A 24 kg gearmotor stands on a shelf that sticks out from an upright plate. Two braces go under the shelf; please design the brace.

Datum is the corner where the shelf's underside meets the plate. The shelf is 12 mm thick, 190 mm wide and reaches out 281 mm. The plate is 170 mm wide and goes 128 mm down. The braces stand 45 mm either side of the middle. Bolt heads, 16 mm across flats, sit on the plate 68 mm either side of the middle, 76 and 111 mm down, and need a spanner.

When the drive stalls, its torque and chain pull load one brace, with its half of the shelf, by about 310 N m at the plate and 230 N m at 159 mm out, where the motor's foot begins to stiffen the shelf. The load reverses. Six a year.

At the plate the brace can work alone: 90 mm deep and 6 mm thick it has a modulus of 8100 mm³, so 310 N m gives 38 MPa. Further out it works with the shelf. At 159 mm it is still 25 mm deep, and with 95 mm of shelf as its flange the 230 N m gives about 100 MPa, fair for a welded joint in S235.

So it is a triangle, 200 mm along the shelf and 90 mm down the plate. Both tips are cut blunt at 8 mm, since a sharp point would burn away under the weld. At 6 mm thick it leaves about 11 mm to the bolt heads. It is a flat laser-cut blank, welded along both edges.

The model, in build123d:

```python
"""Shelf gusset."""

from build123d import *

THIN = 6
SHELF_GUSSET = (200, 90)
UP = (0, 0, 1)


def blank(corners, thick, radius=0, z=0, mode=Mode.ADD):
    """An outline, extruded upward from z."""
    with BuildSketch(Plane.XY.offset(z)) as outline:
        with BuildLine():
            Polyline(corners, close=True)
        make_face()
        if radius:
            fillet(outline.vertices(), radius)
    extrude(outline.sketch, thick, dir=UP, mode=mode)


def gusset(long, high, toe=8):
    with BuildPart() as plate:
        blank([(0, 0), (long, 0), (long, toe), (toe, high), (0, high)], THIN)
    return plate.part


result = gusset(*SHELF_GUSSET)
```
